- Purpose: a flat place for a clamp to hold a robot's painted upper arm during handling. Two pads sit on each side.
- Datum: the pad's centre on the arm's side wall.
- The wall is flat, 6 mm thick, and has one M4 through-thread at the datum. The thread opens into the room that holds the elbow's motor and the arm's plugs.
- The next pad's centre is 35 mm away along the arm. The wall starts to round off 11 mm from the datum towards the arm's back.
- The clamp's jaw is flat and larger than the pad, so nothing may stand above the pad's outer face.
- Load: 400 N inwards on each pad. That holds the 24 kg of arm, forearm and hand by friction at 0.2.
- Coolant reaches it in service.
- 1,200 a year.

A clamp jaw needs a flat face with no screw head in its way. The pad is therefore 7 mm thick: an M4 cap head, 4 mm high, sinks into its counterbore and still has 2.6 mm of metal under it. The counterbore is 4.4 mm deep, since with a usual tolerance of 0.1 mm on its depth the head could stand 0.1 mm above the face if it were only 4 mm. Now the head lies at least 0.3 mm below the face.

The wall's rounded edge allows 11 mm from the centre. An 18 mm square uses 9 mm of that and leaves 17 mm between neighbouring pads. The face around the counterbore is about 273 mm², so 400 N presses at 1.5 MPa.

The pads are milled from 6061-T6 bar, with 1 mm radii on the upright corners, and painted. One central screw is enough, since the load pushes the pad against the wall. It goes in with medium thread-locker, fresh each time, which also keeps coolant from passing through the thread into the arm. A pad that a clamp has marked can be changed without touching the casting.

The part in CadQuery (millimetres):

```python
"""Clamp pad."""

import cadquery as cq

CLEARANCE = {3: 3.4, 4: 4.5, 5: 5.5, 6: 6.6, 8: 9, 10: 11, 12: 13.5}
COUNTERBORE = {3: 6.5, 4: 8, 5: 10, 6: 11, 8: 15, 10: 18, 12: 20}
CLAMP_PAD = (18, 7)

result = (
    cq.Workplane("XY")
    .box(CLAMP_PAD[0], CLAMP_PAD[0], CLAMP_PAD[1], centered=(True, True, False))
    .edges("|Z")
    .fillet(1)
    .faces(">Z")
    .workplane(origin=(0, 0, CLAMP_PAD[1]))
    .cboreHole(CLEARANCE[4], COUNTERBORE[4], 4.4)  # the head is up to 4 high, and must stay below the face
)
```
